An aircraft's tail boom is a carbon tube of 20 mm with an 18 mm bore. An M4 bolt passes straight across it and locks it in the wing. Tightened hard, the bolt would crush the 1 mm wall.

Design what goes inside the tube at the bolt:

- it takes 500 N of squeeze along the bolt;
- up to two servo leads, each 3 mm across, run past it, one on each side of the bolt;
- it stays in place when the bolt is out;
- it adds next to no mass, since it sits behind the balance point;
- 120 are needed a year.

The squeeze acts along the bolt, so material is needed only in a web along that line; the rest can be open for the leads.

The insert is a plug of 17.7 mm diameter and 20 mm length, which leaves 0.15 mm all round for glue. Two slots, 6 mm wide and open to the rim, leave a web 8 mm high between them. Each slot is nearly 5 mm deep, enough for a 3 mm lead. The bolt's hole is 4.5 mm, so it need not line up exactly with the tube's.

Across the web there remain 20 x 8 − 16 = 144 mm², and 500 / 144 = 3.5 MPa, which PA12 bears easily. Nylon powder printing makes slots and cross hole together, without a cutter or a jig, and the part is light.

The model, in CadQuery:

```python
"""Boom insert. Bonded into a boom, so that the cross bolt can't crush it; the leads pass in its slots."""

import cadquery as cq

BOND = 0.15  # glue line
M4_CLEAR = 4.5
BOOM_D = 20
BOOM_BORE = 18
INSERT_LENGTH, INSERT_WEB, INSERT_SLOT = 20, 8, 6

slots = (
    cq.Workplane("XY")
    .rarray(1, INSERT_WEB + 10, 1, 2)
    .box(INSERT_SLOT, 10, INSERT_LENGTH)
    .edges("|Z")
    .fillet(1.5)
)
bolt = cq.Workplane("YZ").circle(M4_CLEAR / 2).extrude(BOOM_D, both=True)

result = (
    cq.Workplane("XY")
    .circle(BOOM_BORE / 2 - BOND)
    .extrude(INSERT_LENGTH / 2, both=True)
    .cut(slots)
    .cut(bolt)
)
```
